- Holds and seals the adjusting needle of a gripper's air throttle. Depths are from the body's face.
- Body: aluminium, M5 x 0.5 thread to a depth of 5.7. Its mouth is 5.5 in diameter and 1 deep, for an O-ring 4 x 0.8.
- Room on the face: 5.3 from the hole's axis to the body's outer edge.
- Needle: M2.5 thread, moved 1.8 mm in all by a screwdriver from outside. Behind the thread it has a 2.55 collar, 2.3 long, with an O-ring 1.6 x 0.6.
- Air at 0.6 MPa pushes the needle outward. It must never come out, however far it is unscrewed.
- An M2.5 lock nut tightens against the outer end.
- 10,000 a year.

Air must not be able to shoot the needle out, so the needle goes in from the inner end. A 2.6 bore, 4.3 deep, takes its sealed collar and stops where the M2.5 thread begins. The collar can't pass that thread.

The stud is 5.3 long, inside the body's 5.7 of thread. Under the head, a neck of 4.2 leaves 0.65 to the wall of the mouth, which squeezes the 0.8 cord by about a fifth. The bore's inner end has a small 60 degree lead-in for the needle's ring.

A 7 mm hexagon, 2.7 high, gives a spanner enough hold and keeps its corners 4.0 from the axis, inside the 5.3. I turn the housing from brass hexagon bar, so the flats come free and the fine threads cut cleanly, and plate it with nickel.

The model, in FreeCAD:

```python
"""Needle housing."""

import math
import FreeCAD as App
import Part
from FreeCAD import Vector

M2_5 = (2.5, 0.45, 2.05)
M5_FINE = (5, 0.5, 4.5)
LEAD_IN = 0.3
EDGE_BREAK = 0.15
SEAL_LEAD_ANGLE = 30
GLAND_D = 5.5
GLAND_DEPTH = 1
HOUSING_AF = 7
HOUSING_HEX_H = 2.7
HOUSING_STUD_L = 5.3
HOUSING_NECK_D = 4.2
HOUSING_BORE = 2.6
HOUSING_BORE_DEPTH = 4.3
HEX_CHAMFER_ANGLE = 30


def tan(degrees):
    return math.tan(math.radians(degrees))


def half_section(points):
    """The half section of a round piece, from (diameter, z) points."""
    corners = [Vector(d / 2, 0, z) for d, z in points]
    return Part.Face(Part.makePolygon(corners + corners[:1]))


def groove(inner, outer, z, width):
    """A square groove round the z axis."""
    section = half_section([(inner, z), (outer, z), (outer, z + width), (inner, z + width)])
    return section.revolve(Vector(0, 0, 0), Vector(0, 0, 1), 360)


def rims(part, d):
    """The round edges of that diameter, from the lowest up."""
    edges = [e for e in part.Edges if isinstance(e.Curve, Part.Circle) and abs(e.Curve.Radius - d / 2) < 1e-4]
    return sorted(edges, key=lambda e: e.CenterOfMass.z)


def hexagon_crown(af, z, way):
    """Chamfers the corners of a hexagon at its end z; way points out of that end."""
    section = half_section([(af - 0.1, z), (2 * af, z), (2 * af, z - way * (af + 0.1) / 2 * tan(HEX_CHAMFER_ANGLE))])
    return section.revolve(Vector(0, 0, 0), Vector(0, 0, 1), 360)


corner_r = HOUSING_AF / 2 / math.cos(math.radians(30))
corners = [
    Vector(corner_r * math.cos(math.radians(60 * i)), corner_r * math.sin(math.radians(60 * i)), 0)
    for i in range(6)
]
housing = Part.Face(Part.makePolygon(corners + corners[:1])).extrude(Vector(0, 0, HOUSING_HEX_H))
housing = housing.cut(hexagon_crown(HOUSING_AF, HOUSING_HEX_H, 1))

stud = Part.makeCylinder(M5_FINE[0] / 2, HOUSING_STUD_L, Vector(0, 0, -HOUSING_STUD_L))
stud = stud.makeChamfer(LEAD_IN, [rims(stud, M5_FINE[0])[0]])
stud = stud.cut(groove(HOUSING_NECK_D, GLAND_D, -GLAND_DEPTH, GLAND_DEPTH))
housing = housing.fuse(stud).removeSplitter()

hole = Part.makeCylinder(M2_5[0] / 2, HOUSING_STUD_L + HOUSING_HEX_H + 2, Vector(0, 0, -HOUSING_STUD_L - 1))
housing = housing.cut(hole)

bottom = Vector(0, 0, -HOUSING_STUD_L)
bore = Part.makeCylinder(HOUSING_BORE / 2, HOUSING_BORE_DEPTH, bottom)
housing = housing.cut(bore)
sink_r = HOUSING_BORE / 2 + EDGE_BREAK
countersink = Part.makeCone(sink_r, 0, sink_r / tan(SEAL_LEAD_ANGLE), bottom)
housing = housing.cut(countersink)

result = housing.removeSplitter()
Part.show(result)
```
